Requirements for the rod that passes an air piston's push to two links. Datum: its upper end, at the top of the stroke; depths run downward.

- Piston: an 18 mm socket, 18 deep, pushes on the upper end with 1.4 kN. A 4.5 mm screw hole crosses the socket's front wall at 5. On the return stroke the piston pulls the rod up. The socket's wall keeps the links' pins in, and two 6 mm slots in it, left and right from 11 down, let the links out.
- Links: two, 4 mm thick with 7 mm wide eyes, on 4 × 12 mm hardened pins at depth 15.9, 4.5 either side of the axis. They leave to left and right, 35° below level, flattening to 29°. Each takes up to 1.4 kN. The pins drop in from the front by hand.
- Guide: a 12 mm bronze bore from 31 to 43, in a blind hole with its floor at 47.
- Stroke: 7.5 downward.
- Dry laboratory; 400 a year.

The rod is turned from 303 stainless, with shank and head in one chucking so that they run true. The shank is 11.95 mm for the guide and the head 17.95 mm for the socket. At 37.8 mm long, it stops 1.7 mm above the blind hole's floor.

Both links share one 4.3 mm slot, where their eyes clear each other by 2 mm. The slot runs 1.3 mm into the shank, because the sloping links would otherwise strike its top edge.

Each pin bears on about 3.8 mm of either cheek: 1,400 / (2 × 3.8 × 4) = 46 MPa. The holes are 4.05 mm, a slip fit, with a countersink in front.

A 2 mm hole from the slot to the lower end lets air out of the blind hole. An M4 thread in the front cheek takes the piston's screw, which carries only the return pull.

The part in build123d (millimetres):

```python
"""Piston rod, with z = 0 at its lower end and z upward; the front is -y.

The constants give heights in the assembly, where the rod's upper end stands at 113 at the top of the stroke.
"""

from math import radians, sqrt, tan
from build123d import *

PIVOT_X = 42
PIVOT_Z = 37.5
SHANK_D, ROD_LOW, BREATHER_D = 12, 75.2, 2  # the rod's guide, vented along its axis
ROD_D, ROD_HEAD_Z, ROD_FORK_Z, ROD_ROOT_R = 18, 92.8, 91.5, 0.4
ROD_SPOT_D, ROD_SPOT_Y = 5, 7  # lead-in of the links' pins
PISTON_SCREW_Z = 108
CROWN_LOW = 113
LINK_L = 60
LINK_PIN_D = 4
ROD_PIN_X = 4.5
LEVER_EYE = (11.5, 25)
LINK_FORK_W = 4.3
RUN = 0.05
LEAD = 0.5
BREAK = 0.3
PISTON_THREAD = (4, 0.7)
ROD_L = CROWN_LOW - ROD_LOW
POINT = 1 / tan(radians(59))  # height of a drill's point for each millimetre of radius


def linkage(swing):
    """The right link's outer end is pinned to the eye of a lever. With that lever swung so many degrees from its place at the top of the stroke: x and z of the eye, and the height of the rod's pin."""
    eye = Vector(*LEVER_EYE).rotate(Axis.Z, -swing)
    x, z = PIVOT_X + eye.X, PIVOT_Z + eye.Y
    return x, z, z + sqrt(LINK_L**2 - (x - ROD_PIN_X) ** 2)


EYE_X, EYE_Z, ROD_PIN_Z = linkage(0)


def half_section(points):
    """The sketch of a turned piece, from its corners as (radius, height)."""
    with BuildSketch(Plane.XZ) as section:
        Polygon(*points, align=None)
    return section.sketch


def drilled(at, into, d, depth):
    """A blind hole with the drill's point, from its mouth."""
    with BuildPart(mode=Mode.PRIVATE) as hole:
        revolve(half_section([(0, 0), (d / 2, 0), (d / 2, depth), (0, depth + d / 2 * POINT)]), Axis.Z)
    return Plane(at, z_dir=into) * hole.part


def rod_outline():
    """From the bottom: the shank that runs in the bush, and the head."""
    shank, r, head = (SHANK_D - RUN) / 2, (ROD_D - RUN) / 2, ROD_HEAD_Z - ROD_LOW
    return [(shank - LEAD, 0), (shank, LEAD), (shank, head), (r - BREAK, head), (r, head + BREAK), (r, ROD_L - LEAD), (r - LEAD, ROD_L)]


with BuildPart() as rod:
    revolve(half_section([(0, 0), *rod_outline(), (0, ROD_L)]), Axis.Z)
    fillet(rod.edges().filter_by(GeomType.CIRCLE).filter_by_position(Axis.Z, ROD_HEAD_Z - ROD_LOW, ROD_HEAD_Z - ROD_LOW).sort_by(SortBy.RADIUS)[0], ROD_ROOT_R)
    with Locations((0, 0, ROD_FORK_Z - ROD_LOW)):
        Box(2 * ROD_D, LINK_FORK_W, ROD_L, align=(Align.CENTER, Align.CENTER, Align.MIN), mode=Mode.SUBTRACT)
        Cylinder(BREATHER_D / 2, ROD_L, mode=Mode.SUBTRACT)
    # Lead-ins for the links, down both mouths of the fork
    with BuildSketch(Plane.XY.offset(ROD_HEAD_Z - ROD_LOW)):
        with GridLocations(ROD_D, 0, 2, 1):
            RegularPolygon(LINK_FORK_W / 2 + 2 * LEAD, 4)
    extrude(amount=ROD_L, mode=Mode.SUBTRACT)
    with Locations(*[(side * ROD_PIN_X, 0, ROD_PIN_Z - ROD_LOW) for side in (1, -1)]):
        Cylinder((LINK_PIN_D + RUN) / 2, 2 * ROD_D, rotation=(90, 0, 0), mode=Mode.SUBTRACT)
    for side in (1, -1):
        add(drilled((side * ROD_PIN_X, -ROD_D, ROD_PIN_Z - ROD_LOW), (0, 1, 0), ROD_SPOT_D, ROD_D - ROD_SPOT_Y), mode=Mode.SUBTRACT)
    with BuildSketch(Plane.XZ):
        with Locations((0, PISTON_SCREW_Z - ROD_LOW)):
            Circle(PISTON_THREAD[0] / 2)
    extrude(amount=ROD_D, mode=Mode.SUBTRACT)

result = rod.part
```
